A stepper turns a small scanning table through one pair of gears. You have the large one, on the table's spindle, and the table should turn six times slower than the motor.

The pinion is brass, module 1, 15 teeth at 20 degrees, with a profile shift of +0.3 and its teeth thinned by 0.05 mm. Its axis is 52.5 mm from the spindle's. Take the wheel's top face as datum: the pinion's teeth run from there to 7.5 mm below.

The spindle has a pilot of 11.95 mm and a 36 mm flange under the wheel. Three M4 screws pass through at 13 mm radius, 120 degrees apart, and clamp platter, wheel and flange together. A fixed lid lies 7.5 mm below the datum.

Peak torque at the table is 1.4 N m. The room is at 15 to 35 °C and there is no grease. It should run quietly, and must never bind. We build 5 a year.

Six to one on 15 teeth gives 90, and module 1 then gives just the 52.5 mm centres. The pinion's shift of +0.3 is met with −0.3 here, so the centres stay.

Acetal runs dry and quietly against brass. The peak load is 1.4 / 0.045 = 31 N on a 6 mm wide tooth, or some 13 MPa with a form factor of 0.4. At 6 mm the wheel stays 1.5 mm above the lid.

Acetal grows with warmth and damp, so I thin the teeth by 0.15 mm. With the pinion's share that makes 0.2 mm of backlash. From 20 to 35 °C the radius grows by about 0.07 mm, which takes up 0.05 mm of it. Damp room air swells acetal by up to about 0.2 %, or 0.09 mm on the radius, which takes up another 0.07 mm. Some 0.08 mm is left, so the gears do not bind.

The blank is turned and its 12 mm bore reamed, and it is hobbed on that bore so the teeth run true to the spindle. Three 4.5 mm holes pass the screws.

The part in CadQuery (millimetres):

```python
"""Gear wheel. z = 0 is its underside, on the spindle's flange; the datum, its top face, lies at z = 6."""

import math
import cadquery as cq

CLEARANCE = {3: 3.4, 4: 4.5, 5: 5.5, 6: 6.6}
LEAD_IN = 0.5
DRIVE_SCREW = 4
PILOT_D = 12
MODULE, WHEEL_TEETH, WHEEL_WIDE = 1, 90, 6
WHEEL_BACKLASH = 0.15
SHIFT = 0.3  # of the profile, plus on the pinion and minus on the wheel: no undercut, and the centres stay
PLATTER_SCREW_R = 13


def half_section(points):
    """The (radius, height) outline of a round piece."""
    return cq.Workplane("XZ").polyline(points).close()


def around(radius, angles):
    return [(radius * math.cos(math.radians(a)), radius * math.sin(math.radians(a))) for a in angles]


def gear_outline(teeth, shift, backlash):
    """Involute teeth of 20 degrees, the first on +X."""
    pitch_r = MODULE * teeth / 2
    base_r, root_r, tip_r = pitch_r * math.cos(math.radians(20)), pitch_r + (shift - 1.25) * MODULE, pitch_r + (shift + 1) * MODULE
    middle_r = (root_r + tip_r) / 2
    involute = lambda r: math.tan(math.acos(base_r / r)) - math.acos(base_r / r)
    thick = (math.pi / 2 + 2 * shift * math.tan(math.radians(20))) * MODULE - backlash
    half_angle = lambda r: math.degrees(thick / (2 * pitch_r) + involute(pitch_r) - involute(r))
    flank = lambda r, middle, side: around(r, [middle + side * half_angle(r)])[0]
    pitch = 360 / teeth
    outline = cq.Workplane("XY").moveTo(*flank(root_r, 0, -1))
    for k in range(teeth):
        middle = k * pitch
        outline = (
            outline
            .threePointArc(flank(middle_r, middle, -1), flank(tip_r, middle, -1))
            .threePointArc(around(tip_r, [middle])[0], flank(tip_r, middle, 1))
            .threePointArc(flank(middle_r, middle, 1), flank(root_r, middle, 1))
            .threePointArc(around(root_r, [middle + pitch / 2])[0], flank(root_r, middle + pitch, -1))
        )
    return outline.close()


PLATTER_SCREWS = around(PLATTER_SCREW_R, (0, 120, 240))

bore = half_section(
    [(0, 0), (PILOT_D / 2 + LEAD_IN, 0), (PILOT_D / 2, LEAD_IN), (PILOT_D / 2, WHEEL_WIDE), (0, WHEEL_WIDE)]
).revolve(360, (0, 0, 0), (0, 1, 0))

wheel = (
    gear_outline(WHEEL_TEETH, -SHIFT, WHEEL_BACKLASH)
    .extrude(WHEEL_WIDE)
    .cut(bore)
    .pushPoints(PLATTER_SCREWS)
    .circle(CLEARANCE[DRIVE_SCREW] / 2)
    .cutThruAll()
)

result = wheel
```
